- Job: the board of a loose dolly that carries one end of a belt conveyor while it is rolled through a workshop.
- Datum: centre of the board's underside; x along the conveyor, y across.
- Below: four swivel castors at x ±110, y ±230. Their top plates measure 85 along x and 100 along y, with screw holes 60 × 80 apart. Screws are 6.3 × 16 and pass through 3 mm of plate.
- Above: two steel feet, each 80 (x) × 100 (y), stand loose on the board. They cover x −81 to 0 and reach from y −192 to 214; their legs stand at y −112 and 134.
- Load: 600 N in all, shared by the feet.
- Gangways are 800 mm wide. Dry indoor use, handled often.
- 100 a year.

The board spans between castors and must hold short wood screws. Plywood does both, and routing cuts the outline without tooling.

The castor plates cover 305 × 560 mm. I make the board 320 × 600, which leaves 7.5 mm beside them and 20 mm at the ends and stays well inside the gangway.

Thickness is 18 mm. With 300 N at each leg, the largest moment over the 460 mm span is about 34 N m. The section modulus is 320 × 18² / 6 = 17,280 mm³, so the stress is 2 MPa, which is low for plywood. The screws decide the thickness more: 13 mm of each enters the wood. Pilot holes of 4.5 mm go 14 deep from below and leave 4 mm of wood, so the top stays closed.

Corners are rounded to 8 mm and the upper edge to 3 mm, for hands and shins. Paint seals the wood.

The model, in CadQuery:

```python
"""Tail dolly deck."""

import cadquery as cq

SIDES = (-1, 1)  # either side of the centre, along x and along y
CASTOR_HOLES = (80, 60)
DECK_T, DECK_CORNER_R, DECK_EDGE_R = 18, 8, 3
PILOT_D, PILOT_DEPTH = 4.5, 14  # for the castors' screws
DECK_SIZE = ((300, 585), (320, 600))
CASTOR_GRID = ((195, 390), (220, 460))


def grid(dx, dy):
    return [(i * dx / 2, j * dy / 2) for i in SIDES for j in SIDES]


k = 1

# each castor plate is turned a quarter, so its hole pattern is (-y, x)
pilot_spots = [
    (seat_x - y, seat_y + x)
    for seat_x, seat_y in grid(*CASTOR_GRID[k])
    for x, y in grid(*CASTOR_HOLES)
]
pilots = cq.Workplane("XY").pushPoints(pilot_spots).circle(PILOT_D / 2).extrude(PILOT_DEPTH)

board = (
    cq.Workplane("XY")
    .box(*DECK_SIZE[k], DECK_T, centered=(True, True, False))
    .edges("|Z")
    .fillet(DECK_CORNER_R)
    .faces(">Z")
    .edges()
    .fillet(DECK_EDGE_R)
    .cut(pilots)
)

result = board
```
